The lid of a clean-room control box needs a printed face that names its lamps and its setting dial. The print has to survive wiping with a damp cloth.

Datum: centre of the shallow recess in the lid that takes it.
- Recess: 98.4 x 29, 0.2 deep, corners 0.5. The face must not stand above the lid, where a cloth would catch its edge.
- Dial at (-7, -3.4): a 5.4 hole in the lid, with ten moulded ticks round it that reach out to a radius of 3.3. Dial and ticks must stay visible, and a screwdriver must reach the dial.
- Lamp window at (26.5, 0.1): a smoked lens, 34 x 5, its top level with the recess's floor, with a gap of 0.1 to 0.2 to the lid all round. The light must pass unhindered, and the gap should not show.
- Fitted by hand once the case is closed; 0 to 40 °C.
- 5,000 wanted each year.

Printed polyester film with its own adhesive stands damp wiping and needs no glue or paint at assembly. One stroke of a steel-rule die cuts the outline and both openings, so they keep their places to each other.

Film and adhesive together are 0.2 thick, which brings the face level with the lid. The outline is 98 x 28.6, leaving 0.2 all round so that it can be laid in by hand. Its corners are rounded to 0.5.

The dial's hole is 6.6 in diameter, just wide enough to show the ticks to their outer ends. The lid itself therefore carries the scale, and a slightly misplaced film cannot shift the reading.

The lamps share one opening of 34 x 5, the lens's own size. With the film centred on the lens, its edge covers most of the gap between lens and lid, and no film lies over the light. The 0.2 round the outline does not ensure this: a film pushed to one side of the recess bares the gap along one edge of the lens and covers up to 0.2 of the lens along the other. It must therefore be lined up by eye on the lens, not on the recess's edge.

The model, in OpenSCAD:

```openscad
// Overlay, drawn about its own centre, which is the recess's centre; its underside is z = 0.
// DIAL, LENS and OVERLAY are places measured from the middle of the lid.

$fn = 96;

DIAL = [-7, 16];
SCALE_D = 6.6;
LENS = [26.5, 19.5];
LENS_W = 34;
LENS_D = 5;
FILM = 0.2;  // the thickness, with the adhesive
FILM_R = 0.5;
OVERLAY = [0, 19.4];
OVERLAY_W = 98;
OVERLAY_D = 28.6;

module rounded_rectangle(w, d, r) {
    offset(r = r)
        square([w - 2 * r, d - 2 * r], center = true);
}

module overlay() {
    linear_extrude(height = FILM)
        difference() {
            rounded_rectangle(OVERLAY_W, OVERLAY_D, FILM_R);
            translate(DIAL - OVERLAY)
                circle(d = SCALE_D);
            translate(LENS - OVERLAY)
                rounded_rectangle(LENS_W, LENS_D, FILM_R);
        }
}

overlay();
```
